- Holds an encoder's round board off the warm end of a motor, and closes the rear bearing's seat.
- Datum: the floor of a recess in the motor's end, 30 mm across and 3.5 mm deep.
- Board: 29.9 mm across, with its near face 10 mm from the floor.
- Two M2 screws, 24 mm apart across the axis, pass through the board into threads in the floor.
- A wave washer, 12.2 to 14.8 mm across, pushes on the part with 7.5 N from the bearing's side.
- A 9 mm magnet hub turns through the middle.
- The motor's end gets hot; the board should get as little of that heat as possible.
- Needed: 2,500 a year.

A metal spacer would lead the motor's heat into the board. Moulded PPS with 40% glass insulates, stays stiff when hot and gives the whole shape in one shot.

It is an open cup, 10 mm high, with 1.6 mm walls and floor. The floor lies on the motor and the board on the rim. The 11 mm hole clears the turning hub and still leaves a flat ring under the whole wave washer.

Two bosses carry the screw load straight from board to motor, so the rim isn't bent. Their holes widen towards the open end, and the walls have 0.6° of draft.

The outside is 29.8 mm, which centres it in the recess. Two flats, 28.4 mm across, leave 0.8 mm of room there, so the mark of the gate on one of them can't foul. It fits either way round.

The model, in build123d:

```python
"""Encoder carrier. z = 0 lies on the floor of the motor's recess, where it caps the bearing; the board lies on the rim. It fits either way round."""

import math
from build123d import *

def lean(height, angle):
    return height * math.tan(math.radians(angle))


CLEAR = {2: 2.2, 2.5: 2.7, 3: 3.4}
SHIELD_DRAFT = 0.6
ROOT_R = 0.8  # at the root of the moulded walls
CARRIER_D, CARRIER_H, CARRIER_WALL, CARRIER_BORE, CARRIER_BOSS = 29.8, 10, 1.6, 11, 4.6
CARRIER_FLATS, CARRIER_BLEND = 28.4, 5  # the gate stands on one flat, 0.8 clear of the recess
ENCODER_SCREWS, ENCODER_M = [(-12, 0), (12, 0)], 2
UP = (Align.CENTER, Align.CENTER, Align.MIN)


def drafted(outline, z0, z1, angle):
    """The outline at z0, carried to z1; it shrinks on the way by a positive angle."""
    with BuildPart() as prism:
        extrude(Pos(0, 0, z0) * outline, abs(z1 - z0), dir=(0, 0, math.copysign(1, z1 - z0)))
        sides = prism.faces().filter_by(lambda face: abs(face.normal_at().Z) < 0.5)
        draft(sides, Plane((0, 0, z0), z_dir=(0, 0, z1 - z0)), angle)
    return prism.part


def carrier_outline(inset=0.0):
    with BuildSketch() as outline:
        Circle(CARRIER_D / 2 - inset)
        Rectangle(CARRIER_D, CARRIER_FLATS - 2 * inset, mode=Mode.INTERSECT)
        fillet(outline.vertices().filter_by(lambda v: abs(v.Y) > CARRIER_BORE / 2), CARRIER_BLEND - inset)
    return outline.sketch


with BuildPart() as carrier:
    add(drafted(carrier_outline(), 0, CARRIER_H, SHIELD_DRAFT))
    add(drafted(carrier_outline(CARRIER_WALL), CARRIER_H, CARRIER_WALL, SHIELD_DRAFT), mode=Mode.SUBTRACT)
    fillet(carrier.faces().filter_by(Plane.XY).sort_by(Axis.Z)[1].edges(), ROOT_R)
    Hole(CARRIER_BORE / 2)
    with Locations(*ENCODER_SCREWS):
        Cone(CARRIER_BOSS / 2 + lean(CARRIER_H, SHIELD_DRAFT), CARRIER_BOSS / 2, CARRIER_H, align=UP)
        Cone(CLEAR[ENCODER_M] / 2, CLEAR[ENCODER_M] / 2 + lean(CARRIER_H, SHIELD_DRAFT), CARRIER_H, align=UP, mode=Mode.SUBTRACT)

result = carrier.part
```
